A robot's four-microphone array, 60 × 10 × 3 mm, lies under its neck cover. It must not pick up noise from the metal frame, and each microphone must hear only through its own duct. Measured from the array's middle, the microphones are at −24, −8, 8 and 24 mm along its length. The ducts end in round tips, 6.4 mm across with a 2.3 mm bore, 8 mm above the frame's deck. One pad goes below the array and an identical one above it. Nothing else holds the array. With two in each robot, 3,000 are needed a year.

The array leaves 8 − 3 = 5 mm for two pads. I cut both from 3 mm self-adhesive closed-cell foam, since open cells would let sound in from the sides. The stack is then 1 mm too thick. The small duct tips sink most of that into the upper pad, which seals them, while the array floats clear of metal.

The outline is the array's, with 2 mm corners. Four holes of 3 mm pass the sound. They are wider than the ducts' bores, so a small misplacement doesn't cover one, and 1.7 mm of foam remains under each tip's rim as a seal. The lower pad doesn't need its holes, but one die then cuts both.

The part in FreeCAD (millimetres):

```python
"""Microphone pad."""

import FreeCAD as App
import Part
from FreeCAD import Vector

FOAM = 3


def make_module(wide, long, high):
    module = Part.makeBox(wide, long, high, Vector(-wide / 2, -long / 2, 0))
    corners = [e for e in module.Edges
               if abs(e.Vertexes[0].Z - e.Vertexes[-1].Z) > high / 2]
    return module.makeFillet(2, corners)


MICROPHONE_ARRAY = (60, 10, 3)
MICROPHONES = (-24, -8, 8, 24)
MICROPHONE_PORT = 2

pad = make_module(*MICROPHONE_ARRAY[:2], FOAM)
pad = pad.cut([Part.makeCylinder((MICROPHONE_PORT + 1) / 2, FOAM, Vector(x, 0, 0)) for x in MICROPHONES])

result = pad
Part.show(result)
```
